Below each of a quadcopter's four motors a plastic pod has a 75 mm round hatch in a flat underside 88 mm across, and this part closes it and carries the motor's speed controller, a potted block of 56 x 34 x 14 mm and 55 g that sheds its heat downward. The block lies centred on the hatch's axis, and two M3 screws from below, 12.5 mm to each side of that axis along the block's length, pass through it into posts. Rain falls into the pod from above and has to leave here, as does the motor's cooling air, in steady vibration; 1,200 a year.

Heat decides the material: a plastic cover would insulate the controller, while aluminium spreads its heat over the whole disc into the air below. The load is only 55 g, so 0.61 mm of 5052-H32 will do. It is laser-cut flat and anodised.

The disc is 82 mm across. It laps the hatch's edge by 3.5 mm all round and stays on the pod's flat underside.

Four slots, 4 mm wide, let out water and air: two of 26 mm and two of 22 mm, about 370 mm² in all. They lie 22 and 30 mm from the centre line, beyond the controller's long sides, so the block covers none of them, and all are inside the hatch. Two 3.4 mm holes take the screws.

CAD program (FreeCAD, mm):

```python
"""Pod cover. It spreads the speed controller's heat; the slots vent and drain the pod"""

import math
import FreeCAD as App
import Part
from FreeCAD import Vector

M3_FREE = 3.4
COVER_R = 41
COVER_SHEET = 0.61
POD_POST = 12.5


def spun(points, angle):
    c, s = math.cos(math.radians(angle)), math.sin(math.radians(angle))
    return [(x * c - y * s, x * s + y * c) for x, y in points]


def slot(length, width, y):
    r = width / 2
    x = length / 2 - r
    z = -1
    wire = Part.Wire([
        Part.LineSegment(Vector(-x, y - r, z), Vector(x, y - r, z)).toShape(),
        Part.Arc(Vector(x, y - r, z), Vector(x + r, y, z), Vector(x, y + r, z)).toShape(),
        Part.LineSegment(Vector(x, y + r, z), Vector(-x, y + r, z)).toShape(),
        Part.Arc(Vector(-x, y + r, z), Vector(-x - r, y, z), Vector(-x, y - r, z)).toShape(),
    ])
    return Part.Face(wire).extrude(Vector(0, 0, COVER_SHEET + 2))


POD_POSTS = [(0, s * POD_POST) for s in (1, -1)]
ESC_SCREWS = spun(POD_POSTS, 90)

cover = Part.makeCylinder(COVER_R, COVER_SHEET)
for side in (1, -1):
    cover = cover.cut(slot(26, 4, side * 22))
    cover = cover.cut(slot(22, 4, side * 30))
for x, y in ESC_SCREWS:
    cover = cover.cut(Part.makeCylinder(M3_FREE / 2, COVER_SHEET + 2, Vector(x, y, -1)))

result = cover
Part.show(result)
```
